Two flat frame plates of a light quadcopter are held apart by four posts, one near the root of each arm.

Requirements:
- The plates' inner faces are 66 mm apart, and the posts alone set that distance.
- Each plate is 2 mm thick and has a 3.4 mm hole for an M3 x 6 screw, put in from outside. The two holes are in line.
- The plates' legs are 16 mm wide here; stay within that width.
- A hard landing can load a post with 90 N along its axis.
- The post must be light. It lives inside the body, outdoors.
- 240 are needed a year.

A drawn 6061 tube, 5.5 mm outside and 2.5 mm inside, is nearly the finished part. Its bore is already the core size for M3, so the lathe only faces it to 66 mm, chamfers it and taps both ends.

The threads are 7 mm deep. An M3 x 6 screw reaches 4 mm past the plate, so it never bottoms.

Strength does not set the diameter. At the thread the wall has 16.7 mm², and 90 N gives 5 MPa. What matters is the end face: between the plate's 3.4 mm hole and the post's 0.3 mm chamfer, a ring of about 10 mm² has to carry the screw's clamping force. A 4.5 mm tube would lose most of that ring.

The part in FreeCAD (millimetres):

```python
"""Spacer."""

import FreeCAD as App
import Part
from FreeCAD import Vector

M3_CORE = 2.5
LEAD_IN = 0.3
FLOOR_Z, CEILING_Z = 112, 178  # the plates' inner faces
SPACER_D = 5.5
SPACER_BORE = M3_CORE
SPACER_TAP = 7

length = CEILING_Z - FLOOR_Z
spacer = Part.makeCylinder(SPACER_D / 2, length)
rims = [e for e in spacer.Edges if isinstance(e.Curve, Part.Circle)]
spacer = spacer.makeChamfer(LEAD_IN, rims)
spacer = spacer.cut(Part.makeCylinder(SPACER_BORE / 2, length))
spacer = spacer.cut(Part.makeCylinder(3 / 2, SPACER_TAP))
spacer = spacer.cut(Part.makeCylinder(3 / 2, SPACER_TAP, Vector(0, 0, length - SPACER_TAP)))

result = spacer
Part.show(result)
```
